Here is the axle half of a telescopic drive shaft for a small rover. All lengths start at the centre of its own joint.

The joint's cup has an 8.1 mm bore and reaches 2.6 mm toward the shaft. A 4 x 6 mm barrel in your end takes the cup's 2 mm pin, and the joint bends up to 30 degrees.

The other half is a tube with a 5 mm bore. At rest its mouth is at 31.3 mm and the bore's end at 59.3. Slots through its walls, 2.2 mm wide, are centred at 48.5, square to the barrel of the tube's own joint; the two joints' barrels must stand parallel. The tube moves 5 mm either way. A slotted spring pin, 2 mm in diameter, is to run in the slots and carry the torque. A rubber lip wipes the shaft just outside the tube.

Up to 0.93 N m goes through it, in fine sand. Build four each year.

What slides in the tube should be round, straight and smooth, so this is a plain shank of 4.95 mm, turned against the tailstock and ground. It has 0.05 mm of play in the bore and gives the boot's lip a clean surface.

It is 52 mm long. At rest 20.7 mm are inside the tube, and with the tube pushed 5 mm closer, 2.3 mm remain before the bore's end. The hole for the pin is 48.5 mm from the joint, at the middle of the slots, and square to the barrel's hole. A slotted spring pin won't do there: it is 2.3 to 2.4 mm wide until it is driven in, and the end that stays outside the hole binds in a 2.2 mm slot. So the hole is reamed to 2 H7 for a hardened dowel pin of 2.02 x 8 mm, which is pressed in and has 0.18 mm of play in the slots. Please order that pin in place of the spring pin.

The joint end is a 7.95 mm ball with a 4 mm cross hole for the barrel and a slot for the cup's pin. The neck is 4 mm, so that the cup can swing 30 degrees; it sees 16 × 930/(π × 4³) = 74 MPa. The ball wears in sand, which is why I take 42CrMo4 and harden it there by induction.

The model, in build123d:

```python
"""Prop slider."""

from math import radians, tan
from typing import NamedTuple
from build123d import *

PITCH = {2: 0.4, 2.5: 0.45, 3: 0.5, 4: 0.7}
PIN_D = 2
SHAFT_D = 5
LEAD = 0.3  # chamfer of shaft ends, bores and seats
JOINT_BALL, JOINT_NECK, NECK_END, NECK_ROUND = 7.95, 4, 7, 1.2
JOINT_SLOT, JOINT_SLOT_FLOOR = 2.2, 2.95
BARREL_D = 4
SLIDER_D = SHAFT_D - 0.05
SLIDER_END = 52
SLIDER_PIN = 3.5
X = Vector(1, 0, 0)
Y = Vector(0, 1, 0)
LOW = Align.CENTER, Align.CENTER, Align.MIN
BORED_FROM = 13  # steps in smaller holes are left by drills, and keep their edge


class Drilled(NamedTuple):
    """A hole. kind: drill, flat (flat bottom), point (it ends in the drill's point), ream, bore, tap or lead (a mouth's chamfer); sink: countersink's diameter."""

    at: tuple
    along: Vector
    d: float
    depth: float
    kind: str = "drill"
    through: bool = True
    sink: float = 0


class Turned(NamedTuple):
    """A round piece: (diameter, z) corners of its outside and its bore, both with z rising; rounded: (diameter, z, radius) of its blends."""

    outside: list
    inside: list = []
    edge: float = LEAD
    ball: bool = False
    rounded: list = []


def drill(holes):
    for hole in holes:
        with Locations(Plane(hole.at, z_dir=hole.along)):
            if hole.kind != "lead":
                Cylinder(hole.d / 2, hole.depth, align=LOW, mode=Mode.SUBTRACT)
            if hole.kind == "point":
                with Locations((0, 0, hole.depth)):
                    Cone(hole.d / 2, 0, drill_point(hole.d), align=LOW, mode=Mode.SUBTRACT)
            if hole.kind == "tap" and not hole.through:
                Cylinder((hole.d - PITCH[hole.d]) / 2, hole.depth + 2 * PITCH[hole.d], align=LOW, mode=Mode.SUBTRACT)
            if hole.sink:
                Cone(hole.sink / 2, hole.d / 2, (hole.sink - hole.d) / 2, align=LOW, mode=Mode.SUBTRACT)


def steps(z, *lengths):
    """Corners of a stepped profile from z on: (diameter, end) is a cylinder, (from, to, end) a cone."""
    corners = []
    for *diameters, end in lengths:
        corners += [c for c in ((diameters[0], z), (diameters[-1], end)) if c not in corners[-1:]]
        z = end
    return corners


def drill_point(d):
    return d / 2 / tan(radians(59))


def half_section(piece):
    """Half of a round piece's section on the XZ plane, its square outer corners broken."""
    outside = [Vector(d / 2, z) for d, z in piece.outside]
    inside = [Vector(d / 2, z) for d, z in piece.inside]
    if not inside or piece.inside[0][1] > piece.outside[0][1]:
        inside = [Vector(0, outside[0].Y), *inside]
    if inside[-1].Y < outside[-1].Y:
        inside.append(Vector(0, outside[-1].Y))
    ring, corners = outside + inside[::-1], []
    for before, corner, after in zip(ring[-1:] + ring, ring, ring[1:] + ring[:1]):
        come, go = corner - before, after - corner
        square = come.normalized().cross(go.normalized()).Z > 0.99 and min(come.length, go.length) > 2.4 * piece.edge
        reached = corner in outside or corner.Y in (outside[0].Y, outside[-1].Y) or corner.X > BORED_FROM / 2
        if square and reached and piece.edge and corner.X and (2 * corner.X, corner.Y) not in [blend[:2] for blend in piece.rounded]:
            corners += [corner - come.normalized() * piece.edge, corner + go.normalized() * piece.edge]
        else:
            corners.append(corner)
    with BuildSketch(Plane.XZ) as section:
        Polygon(*corners, align=None)
        for d, z, radius in piece.rounded:
            fillet(section.vertices().sort_by_distance((d / 2, z, 0))[0], radius)
        if piece.ball:
            Circle(JOINT_BALL / 2)
            Rectangle(JOINT_BALL, 2 * JOINT_BALL, align=(Align.MAX, Align.CENTER), mode=Mode.SUBTRACT)
            fillet(section.vertices().sort_by_distance((JOINT_NECK / 2, -JOINT_BALL / 2, 0))[0], NECK_ROUND)
    return section.sketch


def cross_hole(z, across, d=PIN_D, kind="ream"):
    return Drilled((0, -across / 2, z), Y, d, across, kind)


def bone(d, length, inside=()):
    """A shaft along -z with the ball of a universal joint at the origin."""
    return Turned(steps(-length, (d, JOINT_NECK - d - NECK_END), (d, JOINT_NECK, -NECK_END), (JOINT_NECK, 0)), list(inside), ball=True)


BALL_HOLES = [Drilled((-JOINT_BALL / 2, 0, 0), X, BARREL_D, JOINT_BALL, "ream")]


def cut_ball_slot():
    with Locations((0, 0, -JOINT_SLOT_FLOOR)):
        Box(JOINT_SLOT, JOINT_BALL, JOINT_BALL, align=LOW, mode=Mode.SUBTRACT)


SLIDER = bone(SLIDER_D, SLIDER_END)
SLIDER_HOLES = [cross_hole(SLIDER_PIN - SLIDER_END, SHAFT_D)]  # 2 H7, for a dowel pin of 2.02 x 8: a spring pin's free ends bind in the tube's slots

with BuildPart() as slider:
    revolve(half_section(SLIDER), Axis.Z)
    drill(BALL_HOLES + SLIDER_HOLES)
    cut_ball_slot()

result = slider.part
```
